One half of a toy robot's shoe, split along the foot; it holds the parts that let the foot roll only forward. y runs backward, z up from the floor, x outward from the seam.
- Two rollers at (y, z) (−35, 6) and (21.5, 6): tyres 12 mm, reaching x 6.9, on loose 2 mm axles that end at x 10.
- Two pawls at (−26.7, 8.9) and (28.2, 11.7): 2 mm journals to x 4.5, body to x 1.3.
- Inner half: 2.3 × 8 screws at (−42, 17) and (26.5, 18.5), driven from that half.
- Instep cover: closes the shoe's open top. Its edge is at z 6.5 between y −21.3 and 12, and rises to toe and heel. Two such screws from below, on the seam, at y −19.5 and 8.2, enter bosses that end at z 5.15.
- The shin's skirt swings 7.2 degrees about (4, 21). Its inner edge behind is at (29.5, 27), and that gap must not take a 5 mm rod.
- The robot must not tip straight over its heel rollers.
- 29 N on each roller; 100,000 a year.

Everything that turns is trapped when the two halves close, so no axle needs a clip. Bosses bored 2.15 mm start at x 7.2, 0.3 mm from the roller, and a step in each bore stops the axle. Half of 29 N on 2.8 mm of axle is 14.5/(2 × 2.8) = 2.6 MPa, easy for ABS. The pawls get looser 2.2 mm bores, so that they drop freely.

The sole is 1.2 mm off the floor at its lowest, and open round the tyres and in two slots. Half-round holes on the seam take the instep's screws.

At the heel a hollow slice of a ball, radius 20 mm about (9, 22), fills the skirt. It leaves about 1 mm as the shin swings. Under it a skid reaches back to y 32, 0.5 mm above the floor, and catches the robot when it rocks back. Walls are 1.5 mm, and 1.3 in the ball.

Solid, the two bars that seat the instep's screws would be 6.8 mm wide and 3.9 mm thick with the sole. In 1.5 mm walls they would sink, and hold up every shot while they cool. So each screw head's recess runs on as a slot, 4.8 mm wide and up to z 3.5, from the seam to x 23, at least 1.5 mm short of the outer side. That leaves 1.6 mm over it at the seam and, with the draft, 2.1 at its end. A solid skid would be about 3 mm thick with the sole. So the hollow over it goes down to z 2 between y 26.5 and 30.5, from the seam to x 8.5. That leaves 1.5 mm under it, behind it and at its outer end.

CAD program (CadQuery, mm):

```python
"""Left shoe outer. The program's X, Y and Z are the brief's y, z and x."""

import math
import cadquery as cq


def tan(degrees):
    return math.tan(math.radians(degrees))


def polar(centre, radius, degrees):
    return centre[0] + radius * math.cos(math.radians(degrees)), centre[1] + radius * math.sin(math.radians(degrees))


WALL, LIMB_WALL, RIB = 1.5, 1.3, 1.2
SKIN_DRAFT, END_DRAFT, DRAFT, PIN_DRAFT = 2, 1.2, 1, 0.6
PLAY = 0.1
RUN = 0.15
TALL = 42  # higher than any shell
CORE_REACH = 7  # a core pin is at most so many diameters long
PILOT, CLEAR, NUT_BOSS = 1.8, 2.6, 4.6
WELL, SPIGOT = 4.8, 1
AXLE_D = 2
ROLLER_AXLE = 20
SOLE = 1.2
SHOE = ((-50.6, 9.8, 13.8, 2, 2, 2, 11.5), (-50, 7.4, 17.4, 6, 6, (2.2, 2), 11), (-48.3, 5, 21.7, 10.8, 10.8, (2.6, 2), 10), (-44, 2.8, 26.5, 16.5, 16.5, (3, 2), 9),
        (-35, 1.5, 29, 22.5, 22.5, (4, 2), 8), (-20, SOLE, 29.5, 26.2, 26.2, (5, 2), 7), (0, SOLE, 29, 27.2, 27.2, (5, 2), 7), (16, SOLE, 27.5, 26.6, 26.6, (5, 2.1), 7),
        (26, 1.5, 25.1, 23.4, 23.4, (4.5, 2.3), 7.5), (31.5, 2.5, 21.2, 16, 16, (3.5, 2.4), 8), (33.5, 5, 16.5, 6, 6, (3, 2.4), 9))
RIM_Z = 6.5
SHOE_RIM = ((-49.7, 40), (-40.5, 22.5, 20), (-36, 16.3, 8), (-22.5, 11), (-21.3, RIM_Z), (12, RIM_Z), (18, 11, 6), (21, 19, 10), (21.8, 40))
CHEEK = 15  # half width of the heel guard
HEEL_GUARD_AT, HEEL_GUARD_R, HEEL_GUARD_Z = (9, 22), 20, (18, 31)  # the finger guard inside the back of the shin's skirt
HEEL_SKID, SKID_HALF = ((25, 0.5), (32, 0.5, 0.8), (32.4, 5.5), (25, 5.5)), 10  # clear of the floor until the robot rocks back
SKID_ROOM = (26.5, 30.5, 2, 5)  # hollows the skid from the seam, so that it doesn't sink
SHOE_SCREWS = ((-42, 17), (26.5, 18.5))
SOLE_SCREWS, SOLE_SEAT, SOLE_BAR = (-19.5, 8.2), 3.5, 5.1
SOLE_SLOT = 23  # the recess of each sole screw's head runs on so far from the seam, and cores its bar
TYRE_D = 12
TYRE_WIDTH = 5.3
ROLLERS = ((-35, TYRE_D / 2), (21.5, TYRE_D / 2))
RATCHET_WIDTH = 3.2
ROLLER_HALF = RATCHET_WIDTH / 2 + TYRE_WIDTH
PAWL_AT, PAWL_WAYS = 8.8, (19, 40)  # how far its pivot lies from the axle, and which way at toe and heel
PAWL_WIDTH = 2.6
PAWLS = tuple(polar(at, PAWL_AT, way) for at, way in zip(ROLLERS, PAWL_WAYS))


def flowing(rows, count):
    """Rows at even steps, on curves that pass through the given ones and never overshoot them."""
    steps = [math.hypot(b[0] - a[0], max(abs(q - p) for p, q in zip(a[1:4], b[1:4]))) for a, b in zip(rows, rows[1:])]
    rates = [[(q - p) / h for p, q in zip(a, b)] for a, b, h in zip(rows, rows[1:], steps)]
    slopes = [rates[0], *([2 * p * q / (p + q) if p * q > 0 else 0 for p, q in zip(a, b)] for a, b in zip(rates, rates[1:])), rates[-1]]
    out = []
    for i in range(count):
        s, k = i * sum(steps) / (count - 1), 0
        while k < len(steps) - 1 and s > steps[k]:
            s, k = s - steps[k], k + 1
        t, h = s / steps[k], steps[k]
        out.append([(1 + 2 * t) * (1 - t) ** 2 * a + t * (1 - t) ** 2 * h * p + t * t * (3 - 2 * t) * b + t * t * (t - 1) * h * q
                    for a, b, p, q in zip(rows[k], rows[k + 1], slopes[k], slopes[k + 1])])
    return out


def inset(rows, wall):
    """The rows of a surface that lies a wall's thickness further in."""
    first, last = rows[0][0] + wall, rows[-1][0] - wall
    out = []
    for row in rows[::4]:
        at = first + (row[0] - rows[0][0]) * (last - first) / (rows[-1][0] - rows[0][0])
        near = [(r, math.sqrt(wall**2 - (r[0] - at) ** 2)) for r in rows if abs(r[0] - at) < wall]
        low, high, deep = max(r[1] + d for r, d in near), min(r[2] - d for r, d in near), min(r[3] - d for r, d in near)
        if high - low > 2 and deep > 1:
            out.append([at, low, high, deep, *min(near, key=lambda n: abs(n[0][0] - at))[0][4:]])
    return out


def body(rows, wall=0, sections=20):
    """Half a smooth solid on the parting plane. A row is (place along, from, to, depth of side 0, depth of side 1, fullness, crest):
    fullness 2 is an ellipse and 5 nearly square, a pair if the two edges differ; crest is where the depth is greatest.
    With wall, the room that much further in, which reaches past the parting."""
    rows = [(*r[:4], *(r[5] if isinstance(r[5], tuple) else (r[5], r[5])), (r[6] - r[1]) / (r[2] - r[1])) for r in rows]
    if wall:
        rows = inset(flowing(rows, 801), wall)
    wires, base = [], -1 if wall else 0
    for i, (at, low, high, deep, *fullness, share) in enumerate(flowing(rows, sections)):
        crest, lean = low + share * (high - low), tan(SKIN_DRAFT)
        k0, k1 = ((2 ** (-1 / n) - 0.5) / 0.375 for n in fullness)
        d0, d1 = (min(lean * k * deep, 0.2 * reach) for k, reach in ((k0, crest - low), (k1, high - crest)))
        poles = [(low, base), (low + d0, k0 * deep), (crest - k0 * (crest - low - d0), deep), (crest, deep),
                 (crest + k1 * (high - crest - d1), deep), (high - d1, k1 * deep), (high, base)]
        tilt = tan(END_DRAFT) * (1 - 2 * i / (sections - 1))
        points = [cq.Vector(at + tilt * z, a, z) for a, z in poles]
        wires.append(cq.Wire.assembleEdges([
            cq.Edge.makeBezier(points[:4]),
            cq.Edge.makeBezier(points[3:]),
            cq.Edge.makeLine(points[-1], points[0]),
        ]))
    return cq.Workplane(obj=cq.Solid.makeLoft(wires))


def outline(corners, z=0, shrink=0):
    """A polygon at height z, its sides moved in by shrink; a corner (x, y, r) is rounded."""
    points = [cq.Vector(c[0], c[1], z) for c in corners]
    turn = math.copysign(1, sum(a.x * b.y - a.y * b.x for a, b in zip(points, points[1:] + points[:1])))
    runs = []
    for i, corner in enumerate(corners):
        a, b = (points[i] - points[i - 1]).normalized(), (points[(i + 1) % len(points)] - points[i]).normalized()
        inward = cq.Vector(0, 0, turn).cross(a + b) * (1 / (1 + a.dot(b)))
        tip, convex = points[i] + inward * shrink, math.copysign(1, a.cross(b).z * turn)
        if len(corner) == 2:
            runs.append([tip])
            continue
        radius = max(corner[2] - shrink * convex, 0.2)
        reach, centre = radius * math.tan(a.getAngle(b) / 2), tip + inward * (radius * convex)
        runs.append([tip - a * reach, centre + (tip - centre).normalized() * radius, tip + b * reach])
    edges = []
    for run, following in zip(runs, runs[1:] + runs[:1]):
        if len(run) == 3:
            edges.append(cq.Edge.makeThreePointArc(*run))
        edges.append(cq.Edge.makeLine(run[-1], following[0]))
    return cq.Wire.assembleEdges(edges)


def prism(corners, z0, z1, draft=DRAFT, grow=0):
    """The polygon, grown by grow, at z0, and drawn to z1; it narrows on its way by the draft."""
    wires = [outline(corners, z0, -grow), outline(corners, z1, abs(z1 - z0) * tan(draft) - grow)]
    return cq.Workplane(obj=cq.Solid.makeLoft(wires, True))


def rib(corners, tip):
    """A rib that hangs from a shell's wall down to tip."""
    return prism(corners, tip, TALL, -PIN_DRAFT)


def oblong(x0, x1, y0, y1):
    return [(x0, y0), (x1, y0), (x1, y1), (x0, y1)]


def tube(at, outer, bore, tip, deep=4, step=0, root=TALL):
    """A boss that hangs from a shell's wall down to tip. Its bore has a lead-in, has its size at deep, and is cored on behind a step."""
    def radius(z):
        return bore / 2 + (tip + deep - z) * tan(PIN_DRAFT)

    end = min(tip + CORE_REACH * bore, root)
    inside = [(radius(tip) + 0.2, tip), (radius(tip + 0.3), tip + 0.3)]
    if step:
        inside += [(bore / 2, tip + deep), (bore / 2 - step, tip + deep)]
    inside += [(radius(end) - step, end), *([(0, end), (0, root)] if end < root else [])]
    return (
        cq.Workplane("XZ")
        .polyline([*inside, (outer / 2 + (root - tip) * tan(PIN_DRAFT), root), (outer / 2, tip)])
        .close()
        .revolve(360, (0, 0, 0), (0, 1, 0))
        .rotate((0, 0, 0), (0, 0, 1), 37)
        .translate((*at, 0))
    )


def nut_boss(at, level=0):
    """The boss that a screw cuts its thread in. Its tip is a spigot, which enters the other half's well boss."""
    return tube(at, NUT_BOSS, PILOT, level - SPIGOT)


def spigot(at):
    return tube(at, NUT_BOSS, PILOT, -SPIGOT, root=0)


def above_rim():
    """What lies above the shoe's rim, on one side of its seam."""
    return prism(SHOE_RIM, 0, TALL, PIN_DRAFT)


def heel_guard(wall=0):
    """A slice of a ball on the heel. The skirt's edge slides over it, so no gap opens and shuts there. With wall, the room inside it."""
    low, top = HEEL_GUARD_Z
    ball = cq.Workplane().sphere(HEEL_GUARD_R - wall).rotate((0, 0, 0), (0, 0, 1), 180).translate((*HEEL_GUARD_AT, 0))
    return ball.intersect(prism(oblong(HEEL_GUARD_AT[0], SHOE[-1][0], low, top - wall), 0, CHEEK - wall))


def shoe_room():
    """The room inside the shoe, less the ribs and bosses that stand in it."""
    room = (
        body(SHOE, WALL)
        .union(heel_guard(LIMB_WALL), clean=False)
        .union(prism(oblong(*SKID_ROOM), -1, SKID_HALF - WALL, PIN_DRAFT), clean=False)
    )
    for (y, z), pawl in zip(ROLLERS, PAWLS):
        room = (
            room.cut(rib(oblong(y - RIB / 2, y + RIB / 2, 0, z - AXLE_D / 2 - 0.6), ROLLER_HALF + 1), clean=False)
            .cut(tube((y, z), 4.2, AXLE_D + RUN, ROLLER_HALF + 0.3, ROLLER_AXLE / 2 - ROLLER_HALF, 0.15), clean=False)
            .cut(tube(pawl, 4.2, AXLE_D + 2 * PLAY, PAWL_WIDTH / 2 + 0.2, 3), clean=False)
        )
    for y in SOLE_SCREWS:
        hole = cq.Workplane(cq.Plane((y, 0, 0), (0, 0, -1), (0, 1, 0))).circle(CLEAR / 2).extrude(SOLE_BAR + 1)
        room = (
            room.cut(rib(oblong(y - 3.4, y + 3.4, 0, SOLE_BAR), -2), clean=False)
            .union(prism(oblong(y - WELL / 2, y + WELL / 2, -1, SOLE_SEAT), -1, SOLE_SLOT, PIN_DRAFT, 0.04), clean=False)
            .union(hole, clean=False)
        )
    for y, z in ROLLERS:
        room = room.union(prism(oblong(y - TYRE_D / 2 - 0.5, y + TYRE_D / 2 + 0.5, -1, z), -1, ROLLER_HALF + 0.25), clean=False)
    room = room.union(above_rim(), clean=False)
    for at in SHOE_SCREWS:
        room = room.cut(nut_boss(at), clean=False)
    return room


def make_left_shoe_outer():
    """Toe cap, sole, and heel with its skid and guard. The two halves trap the rollers and pawls, and two screws hold the instep on them."""
    shoe = (
        body(SHOE)
        .union(prism(HEEL_SKID, 0, SKID_HALF), clean=False)
        .union(heel_guard(), clean=False)
        .cut(shoe_room(), clean=False)
    )
    for at in SHOE_SCREWS:
        shoe = shoe.union(spigot(at), clean=False)
    return shoe.clean()


result = make_left_shoe_outer()
```
